A wire saw's driving wheel, 536 mm across, turns in the open at the front of the machine, and a broken wire can whip round it at 27 m/s. This part is the wall that shields the wheel's upper rear, from about 100 mm below the wheel's axis to above its top. Two side plates, cut to follow its profile, are welded to it: the inboard one is bolted to the machine, and the outboard one hangs on this part. Their inner faces lie 76 mm inboard and 42 mm outboard of the wire's plane. It carries a rubber pad of 110 × 150 mm on four M6 screws, spaced 84 × 90 mm, and an eye plate welded along 173 mm of its outer face. Bolt heads on the machine begin 323 mm behind the axis. It gets wet and gritty. One per machine, 200 a year.

A curved shield would follow the wheel, but it needs rolling and gives pad and eye plate no flat seat. One 45° bend gives two flats instead. The lower one stands upright, its outer face 314 mm behind the axis and 254 mm high. The upper one leans forward over the wheel for 213 mm and ends 306 mm above the axis, higher than the tyre's 268 mm.

Inside, the upright flat clears the tyre by 42 mm and the leaning one by about 60 mm, so pad and screw heads have room. The width of 118 mm fills the gap between the side plates, and the long edges can be welded from outside. The four 6.6 mm holes sit in the leaning flat, well away from the bend. Sheet of 4 mm S235 welds easily and can be straightened after a blow. How it stands a whipping wire has to be tested.

The model, in FreeCAD:

```python
"""Guard web. x runs outboard, y to the rear and z up; the wheel's axis lies at y = -356, z = 569, and the wire's plane at x = 80."""

import math
import FreeCAD as App
import Part
from FreeCAD import Vector

CLEAR = {3: 3.2, 4: 4.5, 5: 5.5, 6: 6.6, 8: 9, 10: 11, 12: 13.5, 16: 17.5}
guard_w, guard_t = 126, 4
guard_line = [(-193, 875), (-42, 724), (-42, 470)]
pad_down = 95
pad_bolts = [(-42, -45), (42, -45), (-42, 45), (42, 45)]


def folded(line, t, r):
    """A flat face through the bent sheet, at x = t; the web leans 45 degrees above the bend, and r is the inner radius."""
    top, bend, foot = [Vector(t, *c) for c in line]
    centre = bend - Vector(0, r + t, (r + t) * math.tan(math.radians(22.5)))
    inward = Vector(0, -t * math.sqrt(0.5), -t * math.sqrt(0.5))

    def arc(radius):
        angles = [math.radians(a) for a in (45, 22.5, 0)]
        return [centre + Vector(0, radius * math.cos(a), radius * math.sin(a)) for a in angles]

    outer, inner = arc(r + t), arc(r)
    edges = [
        Part.LineSegment(top, outer[0]).toShape(),
        Part.Arc(*outer).toShape(),
        Part.LineSegment(outer[2], foot).toShape(),
        Part.LineSegment(foot, foot - Vector(0, t, 0)).toShape(),
        Part.LineSegment(foot - Vector(0, t, 0), inner[2]).toShape(),
        Part.Arc(*inner[::-1]).toShape(),
        Part.LineSegment(inner[0], top + inward).toShape(),
        Part.LineSegment(top + inward, top).toShape(),
    ]
    return Part.Face(Part.Wire(edges))


guard_slope = App.Placement(Vector(guard_w / 2, *guard_line[0]), App.Rotation(Vector(1, 0, 0), 135)) * App.Placement(Vector(0, -pad_down, guard_t), App.Rotation())  # the pad's seat under the leaning web

part = folded(guard_line, guard_t, guard_t).extrude(Vector(guard_w - 2 * guard_t, 0, 0))
for u, v in pad_bolts:
    hole = Part.makeCylinder(CLEAR[6] / 2, guard_t + 2, Vector(u, v, -guard_t - 1))
    part = part.cut(hole.transformed(guard_slope.toMatrix()))

result = part
Part.show(result)
```
